- Holds a robot's inner harness beside a joint, so that its bending stays where it was planned.
- Seven per robot: 21,000 a year.
- Datum: an M4 thread in a flat cast seat, at least 12 across.
- The harness must be tied 18 to one side of the thread and 13 further on, square to that, and it runs along that second direction.
- Some places need the left-hand arrangement and some the right-hand one.
- Harness: 4.2 to 8.6 across, fixed with a cable tie that must not slip off the end.
- Load: the light pull of the wires, millions of times. Sharp edges would cut them.
- Inside the arm, dry and warm.

One flat part can serve both hands if it may be turned over, so I avoid bends and threads. It is laser cut from 3 mm stainless steel 304. Tumbling rounds its edges, and without a coating nothing can flake onto the wires.

The shape is an L. An eye of 10 mm, with a 4.5 mm hole, fits the smallest seat. An arm 6 mm wide leads 18 mm sideways, and a finger of the same width turns off square to it and lies along the harness. At the finger's end a head, 9 mm wide, keeps the tie from slipping off.

The wires pull lightly, so one M4 screw is enough to stop the bar from turning.

The part in CadQuery (millimetres):

```python
"""Tie bar."""

import math
import cadquery as cq

CLEAR = {2.5: 2.9, 3: 3.4, 4: 4.5, 5: 5.5, 8: 9}
TIE_THICK, TIE_REACH, TIE_SPOT = 3, 18, 13

EYE = 5  # radius of the eye
HALF = 3  # half the width of the arm and the finger
CORNER = 1.5  # corner radius of the finger's head


def tie_bar_outline():
    """An eye, an arm along x, and a finger along y that the harness is tied to."""
    root = math.sqrt(EYE**2 - HALF**2)  # where the arm leaves the eye
    inner, outer = TIE_REACH - HALF, TIE_REACH + HALF
    left, right = TIE_REACH - 4.5, TIE_REACH + 4.5
    low, high = TIE_SPOT + 4, TIE_SPOT + 8
    bend = HALF * math.sqrt(0.5)
    bite = CORNER * (1 - math.sqrt(0.5))
    return (
        cq.Workplane("XY")
        .moveTo(root, -HALF)
        .lineTo(TIE_REACH, -HALF)
        .threePointArc((TIE_REACH + bend, -bend), (outer, 0))
        .lineTo(outer, low)
        # the head, whose lower corners run straight into the finger
        .threePointArc((right - bite, low + bite), (right, low + CORNER))
        .lineTo(right, high - CORNER)
        .threePointArc((right - bite, high - bite), (right - CORNER, high))
        .lineTo(left + CORNER, high)
        .threePointArc((left + bite, high - bite), (left, high - CORNER))
        .lineTo(left, low + CORNER)
        .threePointArc((left + bite, low + bite), (inner, low))
        .lineTo(inner, HALF)
        .lineTo(root, HALF)
        .threePointArc((-EYE, 0), (root, -HALF))
        .close()
    )


result = (
    tie_bar_outline()
    .moveTo(0, 0)
    .circle(CLEAR[4] / 2)
    .extrude(TIE_THICK)
)
```
